We need a seal between the underside of a robot's cast base and the round steel sheet that closes it. It keeps dust, oil and wash water off the cables inside.

Take the base's vertical axis as datum. The machined land on the casting runs from 250 to 284 mm diameter. The sheet is 280 mm across and must hide the seal. Eight M5 screws on a 266 mm circle hold the sheet, the first at 22.5 degrees. Each passes through a steel ring, 10 mm outside and 1 mm thick, which takes the screw's force and holds the sheet exactly 1 mm off the land.

The joint is static, and is opened now and then for work on the cables. We build 300 bases a year.

The steel rings fix the gap at 1 mm, so the seal only has to fill it with a steady squeeze. I choose closed-cell EPDM foam 1.5 mm thick, which closes by a third. Closed cells do not soak up water. Oil swells EPDM, but reaches only its 1 mm edge. Soft foam does not bow the sheet between screws 45 degrees apart.

The ring is 280 mm outside, flush with the sheet, and 250 mm inside, flush with the casting's opening, so it uses the full 15 mm width. Eight 10 mm holes on the 266 mm circle let the spacer rings sit on bare metal. That leaves 2 mm of foam outside each hole and 3 mm inside; the inner strip keeps the seal unbroken past the screws.

At 300 a year a cutting die is not worth keeping, so it is laser cut from sheet.

The part in CadQuery (millimetres):

```python
"""Floor gasket."""

import cadquery as cq

GASKET_T = 1.5
SPACER_D = {4: 8, 5: 10}  # by screw: a steel ring DIN 988, 1 mm thick, sits in each hole of a gasket and takes the screw's preload
FLOOR_D = 280
FLOOR_HOLE = 250
FLOOR_PCD = 266

result = (
    cq.Workplane("XY")
    .circle(FLOOR_D / 2)
    .circle(FLOOR_HOLE / 2)
    .extrude(GASKET_T)
    .cut(
        cq.Workplane("XY")
        .polarArray(FLOOR_PCD / 2, 22.5, 360, 8)
        .circle(SPACER_D[5] / 2)
        .extrude(GASKET_T)
    )
)
```
